The roof of a bench instrument's housing covers its rear right part, while a hinged clear cover closes the front left corner. With x from the middle and y to the rear, the 6 mm ABS wall beneath has its outside at x = ±187, y = 443 and, at the front post, y = -9 from x = 168, with corner radii of 88 mm behind and 15 mm at the post. The hinge axis runs above the line x + y = 161, 7.5 mm over the wall's top; two barrels, 8 mm across and 16 mm long, lie 199 mm either side of (-3, 164), with leaves hanging down as far as 4.5 mm behind the axis, where a 10 mm wide beam to be bonded under the roof begins. The opened cover weighs 17 N and rests at (166, 240), a hand may push with 100 N, and 150 are needed a year.

A flat plate does this job. I rout it from 6 mm ABS V0 sheet, so it cements to the wall and the beam with no screws showing. Taken as a 300 mm square resting on its edges, it gives by about 2 mm under a 100 N push, which is acceptable for a roof.

Its outline follows the wall's outside, then runs straight along the seam on x + y = 162. That is 0.7 mm behind the hinge axis.

The barrels reach down to 3.5 mm above the wall's top, so they would cut into the plate. Two notches, 21 mm long, make room: 2.5 mm at each end of a barrel and 1 mm behind the leaves. The outer top edge is rounded by 3 mm for hands, but the seam's edge stays square, so that the gap to the cover does not widen at the top.

The part in build123d (millimetres):

```python
"""Housing top. z is up from the bench; the wall's top, from which the brief gives heights, lies at z = 367."""

import math
from build123d import *

HALF_W, FRONT_Y, REAR_Y, TOP_Z = 187, -9, 443, 373
SHELL_T = 6
CEILING_Z = TOP_Z - SHELL_T
REAR_R = 88
POST_R = 15
TOP_EDGE_R = 3
POST_X = 168  # the housing's front post ends here
SEAM = 161  # x + y on the diagonal seam
HOUSING_END_Y = SEAM + HALF_W + 1
HINGE_AT = (-199, 199)
KNUCKLE_L = 16
DIAGONAL = Pos(-3, SEAM + 3, 0) * Rot(0, 0, -45)  # x along the seam, y toward the housing
CUT = Mode.SUBTRACT


def level(z):
    """Sketch plane for (x, y)."""
    return Plane.XY.offset(z)


def outline(points):
    """A face through (u, v) or (u, v, corner radius)."""
    turn = sum(a[0] * b[1] - b[0] * a[1] for a, b in zip(points, [*points[1:], points[0]]))
    face = Face(Wire.make_polygon([p[:2] for p in (points if turn > 0 else points[::-1])]))
    for u, v, r in (p for p in points if len(p) == 3 and p[2]):
        face = face.fillet_2d(r, [face.vertices().sort_by_distance((u, v, 0))[0]])
    return face


def rectangle(u0, u1, v0, v1, r=0):
    return [(u0, v0, r), (u1, v0, r), (u1, v1, r), (u0, v1, r)]


def centred(u, v, w, h, r=0):
    return rectangle(u - w / 2, u + w / 2, v - h / 2, v + h / 2, r)


def slab(plane, points, thickness, mode=Mode.ADD):
    """Extrudes an outline along the plane's normal."""
    return extrude(plane * outline(points), amount=abs(thickness), dir=plane.z_dir * math.copysign(1, thickness), mode=mode)


HOUSING_PATH = [(POST_X, FRONT_Y), (HALF_W, FRONT_Y, POST_R), (HALF_W, REAR_Y, REAR_R), (-HALF_W, REAR_Y, REAR_R), (-HALF_W, HOUSING_END_Y)]
points = [*HOUSING_PATH, (POST_X, SEAM + 1 - POST_X)]

with BuildPart() as top:
    slab(level(CEILING_Z), points, SHELL_T)
    fillet([e for e in top.edges().group_by(Axis.Z)[-1] if abs(e.center().X + e.center().Y - SEAM) > 2 and e.length > 3.5], TOP_EDGE_R)
    for t in HINGE_AT:
        slab(Plane(DIAGONAL).offset(CEILING_Z), centred(t, 0, KNUCKLE_L + 5, 11, 2.1), SHELL_T, CUT)

result = top.part
```
